- Sets the air gap between a row of LEDs and the edge of a clear light guide, in a panel light.
- The LEDs stand 0.7 mm high on a board 6 mm wide. The gap from LED to guide should be 0.3 to 0.6 mm.
- One sits near each end of the board, centred 164.5 mm from its middle: the last LED is just inboard, and solder pads lie at 170.5 mm.
- The guide's edge is 3 mm thick and centred on the board's width; it ends 168 mm from the middle.
- Foam behind the board presses it lightly toward the guide all the time, at up to about 60 °C.
- Four per light, so 80,000 a year.

The thickness does the work: 0.7 mm of LED plus a 0.5 mm gap makes 1.2 mm. The guide then cannot touch the LEDs, and the gap stays small enough for most of the light to enter.

A 5 x 5 mm square fits the 6 mm board. Centred at 164.5 mm, it ends at 167 mm, short of the solder pads and still fully behind the guide's edge. It bears on 5 x 3 = 15 mm² of that edge, ample for light foam pressure.

I use white polycarbonate sheet. It keeps its thickness at 60 °C, where a soft pad would creep and let the gap close, and white returns stray light from the last LED. Sheet stock sets the 1.2 mm, so the die only has to cut the outline. The corners have a 0.5 mm radius. It is stuck to the board, which leaves the guide free to slide as it warms.

The model, in CadQuery:

```python
"""Guide spacer. Stands on the strip beyond the last LED and sets the gap to the guide"""

import cadquery as cq

led_h = 0.7
led_gap = 0.5
spacer_w = 5
spacer_t = led_h + led_gap

w = spacer_w
h = spacer_w
t = spacer_t
r = 0.5

result = (
    cq.Workplane("XY")
    .rect(w, h)
    .extrude(t)
    .edges("|Z")
    .fillet(r)
)
```
